Under a curved conveyor the empty belt returns through the same 90° arc, and its outer edge has to be carried. Depths count down from the underside of the frame's lower flange, widths inward from the frame's outer face, lengths from the arc.
- Aluminium flange: outer radius 1,459.5 mm, straight beyond the arc, 16 wide, 4 thick, with 6 mm free above its inner 4 mm. It has an M4 thread 10.5 in, 190 out on the infeed.
- Frame plates stand 20 in, down to depth 2.
- Belt: 12 thick, edge 7.5 in, underside at depth 17. This edge weighs 16 N/m.
- It arrives slack on the discharge side, where it may sag or wander a few millimetres. Sheet metal starts there 219.5 out.
- On the infeed a straight strip takes over 210 out.
- Dry, dusty, 5 to 35 °C, unlubricated.
- Router table: 2.4 x 1.2 m.
- 200 a year.

A hanging belt edge needs a ledge that runs dry, and a wide entry where the belt arrives slack. UHMW polyethylene does this without oil. The guide is routed from 30 mm sheet, and with 208 mm legs it spans √2 × (1,459.5 + 208) = 2,358 mm, inside the table's 2.4 m.

The ledge is 5 mm thick and supports 10 mm of the belt. Even with the 16 N/m at its tip, 12.5 mm from the wall, the root sees only 0.016 × 12.5/(5²/6) = 0.05 MPa.

At the discharge end the wall thins from 5 to 1.5 mm over the last 20 mm, which widens the side play from 2.5 to 6 mm. A 10° ramp with a rounded edge lifts a sagging belt onto the ledge.

The guide hooks over the flange, and one M4 screw holds it at the infeed, so the 2 mm joint to the next strip stays put. Its head goes in through a hole in the ledge. About 7 mm of growth at 35 °C moves the free end toward the sheet metal, 11.5 mm away.

The part in OpenSCAD (millimetres):

```openscad
// Outer return guide, drawn upside down about the arc's centre: z is the brief's depth plus 40.

$fn = 96;
CURVE_FN = 1440;
eps = 0.01;

FRAME_W = 470;
BELT_W = 455;
BELT_INNER_R = 997;
HALF = FRAME_W / 2;
MID_R = BELT_INNER_R + BELT_W / 2;
CLEAR = 4.5;
PROFILE_H = 80;
PROFILE_W = 20;
FLANGE_W = 16;
FLANGE_T = 4;
KEEPER_IN = 10.5;  // tapped M4 holes in both flanges, from the outer face
GUIDE_KEEPER_AT = 190;
GUIDE_TOP = 62;
BED_Z = 44;
LIP_Z = 57;
GUIDE_WALL = 5;
LIP_W = 17.5;
GUIDE_W = PROFILE_W - 0.5;  // the frame plates keep it on its flange, along which a worn one is drawn out
HOOK_TIP = 12.5;
HOOK_Z = 32;
HOOK_PLAY = 0.3;
RETURN_LEG = 208;
MOUTH_L = 20;
MOUTH_WALL = 1.5;  // its wall flares out where the slack belt arrives
RAMP_ANGLE = 10;
RAMP_R = 25;  // and its lip has a ramp there, which lifts the slack belt's edge onto it
KEEPER_SUNK = 0.2;
SINK = 2.24 * 4 + 2 * KEEPER_SUNK;  // countersink for ISO 10642

radius = MID_R + HALF;

// A strip on the frame's lower flange, upside down; its lip is the ledge under the belt's edge.
module guide_section() {
    seat = PROFILE_H / 2;
    groove = seat - FLANGE_T - HOOK_PLAY;
    foot = FLANGE_W + HOOK_PLAY;
    polygon([
        [0, seat], [foot, seat], [foot, groove], [HOOK_TIP, groove],
        [HOOK_TIP, HOOK_Z], [GUIDE_W, HOOK_Z], [GUIDE_W, BED_Z], [GUIDE_WALL, BED_Z],
        [GUIDE_WALL, LIP_Z], [LIP_W, LIP_Z], [LIP_W, GUIDE_TOP], [0, GUIDE_TOP]
    ]);
}

// A place on a quarter circle whose middle lies on -y, so many degrees from its discharge end; y points to the centre.
module on_arc(radius, angle = 0) {
    rotate([0, 0, 45 - angle]) translate([0, -radius, 0]) children();
}

module straight_leg(leg) {
    translate([-eps, 0, 0])
        rotate([90, 0, 90])
            linear_extrude(leg + eps) guide_section();
}

// The section, whose x runs inward, led through the quarter circle, with a straight leg at each end.
module round_the_curve(radius, leg) {
    rotate([0, 0, -135])
        rotate_extrude(angle = 90, $fn = CURVE_FN)
            translate([radius, 0]) mirror([1, 0]) guide_section();
    on_arc(radius) straight_leg(leg);
    on_arc(radius, 90) mirror([1, 0, 0]) straight_leg(leg);
}

// Room for the sunk M4 screw that keeps a strip from creeping, about z.
module keeper_hole() {
    head = SINK / 2;
    under = PROFILE_H / 2 - eps;
    rotate_extrude()
        polygon([
            [0, under], [CLEAR / 2, under], [CLEAR / 2, BED_Z - head + CLEAR / 2],
            [head, BED_Z], [head, GUIDE_TOP + 1], [0, GUIDE_TOP + 1]
        ]);
}

// The flare in the wall at the discharge end.
module mouth() {
    translate([0, 0, BED_Z])
        linear_extrude(LIP_Z - BED_Z)
            polygon([
                [RETURN_LEG - MOUTH_L, GUIDE_WALL], [RETURN_LEG, MOUTH_WALL],
                [RETURN_LEG + eps, MOUTH_WALL], [RETURN_LEG + eps, GUIDE_WALL + eps],
                [RETURN_LEG - MOUTH_L, GUIDE_WALL + eps]
            ]);
}

// A slanted cylinder, whose round edge is where the ramp meets the lip.
module lip_ramp() {
    translate([RETURN_LEG - MOUTH_L + RAMP_R, MOUTH_WALL + RAMP_R, LIP_Z])
        multmatrix([
            [1, 0, 1 / tan(RAMP_ANGLE), 0],
            [0, 1, 0, 0],
            [0, 0, 1, 0],
            [0, 0, 0, 1]
        ])
            translate([0, 0, -eps])
                cylinder(r = RAMP_R, h = RAMP_R * sin(RAMP_ANGLE) + eps);
}

difference() {
    round_the_curve(radius, RETURN_LEG);
    on_arc(radius) mouth();
    on_arc(radius) lip_ramp();
    // the screw is at the infeed end
    on_arc(radius - KEEPER_IN, 90) translate([-GUIDE_KEEPER_AT, 0, 0]) keeper_hole();
}
```
